- Holds the retaining frame of a door's window, along one of its long sides.
- Datum: the middle of the window on the door skin's inner face; x across, y up, z into the cabinet.
- Door skin: 1.5 mm stainless sheet, whose outside is in plain view.
- Pane with rubber edging: 478 × 786 mm and 8.4 mm thick, about 6 kg. The edging should be squeezed to 8 mm.
- Retaining frame: 1.5 mm sheet, 500 × 808 mm. It has 4.5 mm holes at x = ±244, y = ±132.7 and ±398, for M4 × 6 screws.
- The pane must be replaceable, and must not shift when the door is swung.
- IPA vapour inside.
- Two per window, two windows per cabinet: 160 a year.

The skin is too thin to hold an M4 thread and its face must stay free of screws, so the threads need a bar behind it. I saw 10 × 8 mm 304 flat bar to 808 mm, the height of the retaining frame, and weld it to the skin.

The 8 mm thickness does the measuring. The frame is screwed down until it meets the bar, and the rubber edging is then squeezed from 8.4 to 8 mm, however hard the screws are turned.

With its middle at x = 244, the bar's inner edge is at 239, just where the edging ends. The two bars therefore keep the pane from shifting sideways; without a ledge, its weight would hang on the squeezed edging alone. Four M4 holes go right through at the frame's pitch of 265.3 mm. An M4 × 6 screw has 4.5 mm of thread in the bar.

Rubber takes a set and loses its grip in time, and then 6 kg of glass can slide down behind the frame. As the door is drawn, nothing stands under the pane. I therefore ask the door's designer for a ledge, which must be added before the door is made: a 400 mm length of the same flat bar, welded to the skin across the foot of the window, with its upper edge at y = -393, where the edging ends. My two bars stand 478 mm apart, which leaves 39 mm free at each end of it. The frame reaches to -404 and covers it. All three bars are welded on the edges away from the pane, so that no bead lifts the edging.

The part in OpenSCAD (millimetres):

```openscad
// Drum glazing bar, drawn lying along x; on the door it stands upright.
// The origin is the middle of the face that is welded to the skin, and the cabinet is toward -z.

$fn = 96;

GLAZING_T = 8;
GLAZING_W = 20;
window = [460, 768];  // size
screws = [2, 4];      // screws across and up

eps = 0.01;

span = max(window) + 2 * GLAZING_W - 12;
count = max(screws);
holes = [for (k = [0 : count - 1]) span * (k / (count - 1) - 0.5)];

module drill(d, xs) {
    for (x = xs)
        translate([x, 0, -GLAZING_T - eps])
            cylinder(d = d, h = GLAZING_T + 2 * eps);
}

difference() {
    translate([-(span + 12) / 2, -5, -GLAZING_T])
        cube([span + 12, 10, GLAZING_T]);
    drill(4, holes);
}
```
